This part closes the floor of a robot from below and carries its 5 kg battery, 170 × 196 mm. Allow 150 N for bumps. The datum is the middle of its upper face, with y to the rear.

The floor's opening is 185 × 258 mm. The floor lies 1 mm above the datum, with foam between, and 1 mm washers at its M5 nuts: x = ±102.5, y = -110, 0 and 110. The battery's middle is at y = -5. Its strap has M5 nuts at x = 0, y = -119 and 109. Two 10 mm guide pins, tapped M5, stand at x = ±102.5, y = 55.

The floor measures 236 × 300 mm, and its end wall rises at y = 150. One person must be able to pull the part off its foam by hand from the rear. It runs close above washed floors. 60 a year.

I use 4 mm 5052-H32, laser cut, bent once and powder coated against the wet. The plate measures 226 × 284 mm, so it overlaps the opening by 20.5 mm at the sides and 13 mm at the ends, which leaves a land for the foam.

The screw rows are 205 mm apart. Spread over that span, 150 N gives 3.8 N·m. Across the 273 mm that remain beside the strap's holes, that is 5 MPa, so the plate is strong enough without ribs. Stiffness sets its thickness: 150 N bows a 2 mm plate by 1.3 mm, but the foam, 1.5 mm thick when free, is squeezed by only 0.5 mm, so it can open to the wet at the middle of the front and rear ends, where there are no screws. The 4 mm plate bows by 0.16 mm, which leaves the foam squeezed by 0.3 mm there.

All ten holes are plain 5.5 mm rounds: six for the floor, two for the strap and two for the guide pins. The screws pull the plate against the washers, so at the screws the foam is always squeezed alike. Plate, washer, floor and nut take 4 + 1 + 3 + 2 = 10 mm, so I ask the floor's designer for M5 × 12 screws at its six nuts; an M5 × 10 would end level with the nut, with no thread to spare.

For the hand, a 113 mm wide tab runs on to y = 168 and turns up 18 mm. It stands 14 mm clear of the end wall, enough for fingertips, and no handle hangs below the plate to catch on the floor.

The part in build123d (millimetres):

```python
"""Battery hatch. Six screws in round holes draw it onto the stop washers; its lip is the handle. z = 0 is the upper face."""

from build123d import *

CLEAR = {3: 3.4, 4: 4.5, 5: 5.5, 6: 6.6, 8: 8.4, 10: 10.2}
SHEET = 3
BATTERY_Y = -5
STRAP_BOLT_Y = 114
FLOOR_BOLT = (102.5, 110)
FLOOR_HATCH, HATCH_T, HATCH_LIP = (226, 284), 4, (168, 18)  # thick enough to keep the foam squeezed between the screws; lip: y, height
GUIDE_PIN_Y = 55


def both_sides(half):
    return [*half, *((-x, *rest) for x, *rest in reversed(half))]


def outline(*corners, on=Plane.XY):
    """A polygon; a third number rounds its corner."""
    with BuildSketch() as sketch:
        Polygon(*(c[:2] for c in corners), align=None)
        for x, y, r in (c for c in corners if len(c) > 2):
            fillet(sketch.vertices().sort_by_distance((x, y, 0))[0], r)
    face = sketch.sketch.face()
    return on * (face if face.normal_at().Z > 0 else -face)


def bent(t, *corners, on, r=None):
    """The section of sheet, t thick to the left of the line through the corners; the inside radius is t unless it is given."""
    line, r = [Vector(c) for c in corners], r or t
    lefts = [(b - a).normalized().rotate(Axis.Z, 90) for a, b in zip(line, line[1:])]
    face, back = [corners[0]], [tuple(line[0] + lefts[0] * t)[:2]]
    for here, a, b in zip(line[1:], lefts, lefts[1:]):
        inner, turns_left = here + (a + b) * (t / (1 + a.dot(b))), a.cross(b).Z > 0
        face.append((here.X, here.Y, r + t if turns_left else r))
        back.append((inner.X, inner.Y, r if turns_left else r + t))
    return outline(*face, corners[-1], tuple(line[-1] + lefts[-1] * t)[:2], *back[::-1], on=on)


def drill(d, places, on=Plane.XY, depth=2 * SHEET):
    """Holes through a wall at the plane, in the part that is being built."""
    with Locations(*(on.location * Pos(*p) for p in places)):
        Cylinder(d / 2, 2 * depth, mode=Mode.SUBTRACT)


FLOOR_BOLTS = [(side * FLOOR_BOLT[0], row * FLOOR_BOLT[1]) for side in (-1, 1) for row in (-1, 0, 1)]
STRAP_BOLTS = [(0, BATTERY_Y + end * STRAP_BOLT_Y) for end in (-1, 1)]
GUIDE_PINS = both_sides([(FLOOR_BOLT[0], GUIDE_PIN_Y)])

(width, length), (lip, height) = FLOOR_HATCH, HATCH_LIP
plan = both_sides([(width / 2, -length / 2, 8), (width / 2, length / 2, 8), (width / 4, length / 2, 6), (width / 4, lip + 1)])
with BuildPart() as hatch:
    extrude(bent(HATCH_T, (-length, -HATCH_T), (lip, -HATCH_T), (lip, height), on=Plane.YZ), width, both=True)
    extrude(outline(*plan), height, both=True, mode=Mode.INTERSECT)
    drill(CLEAR[5], FLOOR_BOLTS + STRAP_BOLTS + GUIDE_PINS)

result = hatch.part
```
